Two 626 ball bearings (6 × 19 × 6) carry the end of a ball screw. They sit one behind the other in a 19 mm bore, flush with the front of an aluminium plate. Something has to hold them in.

From the screw's axis: the plate has M3 threads 13.5 mm to each side. The front bearing's outer ring reaches inward to 14.8 mm diameter; its inner ring turns and must stay free. A gear's hub, 15 mm across, turns on the same axis and comes to within 2 mm of the plate's face. The gear's teeth, 22 mm across, begin 9 mm from that face.

The drive can push the bearings outward with 480 N at the end of its travel. Dry, indoors in effect, and 30 a year.

A flat ring with two ears does this, cut by laser from 2 mm stainless 316 and tumbled to clear the edges. No other operation is needed.

Its bore of 16.2 mm settles two things. It overlaps the bearing's outer ring by 1.4 mm all round, and it passes the turning hub with 0.6 mm to spare. The ring is 3 mm wide, and the ears have a radius of 4.3 mm round 3.4 mm holes, blended in so that no sharp notch lies beside the screws.

The bearing's ring is much stiffer than the keeper, so it bears mainly next to the ears. Each ear then takes 240 N about 1.7 mm from the edge of its screw's head. Over a width of 9.6 mm, blends included, that is 240 × 1.7 / (9.6 × 2² / 6) = 64 MPa, about a third of the yield. With low button heads, the stack stays well short of the gear's teeth.

The part in CadQuery (millimetres):

```python
"""Screw keeper."""

import cadquery as cq

CLEARANCE = {2: 2.4, 2.5: 2.9, 3: 3.4, 4: 4.5, 5: 5.5, 6: 6.6}
KEEPER_Y = 13.5
KEEPER_T = 2


def keeper(bore, screws, pad):
    """A flat ring with an ear for each screw, which holds a bearing's outer ring."""
    ears = cq.Workplane("XY").pushPoints(screws).circle(pad).extrude(KEEPER_T)
    return (
        cq.Workplane("XY")
        .circle(bore / 2 + 3)
        .extrude(KEEPER_T)
        .union(ears)
        # the inner corners between the ring and its ears
        .edges("|Z")
        .filter(lambda e: abs(e.Center().y) > 1)
        .fillet(4)
        .pushPoints([(0, 0)])
        .circle(bore / 2)
        .cutThruAll()
        .pushPoints(screws)
        .circle(CLEARANCE[3] / 2)
        .cutThruAll()
    )


SCREW_KEEPER = (16.2, [(KEEPER_Y, 0), (-KEEPER_Y, 0)], 4.3)

result = keeper(*SCREW_KEEPER)
```
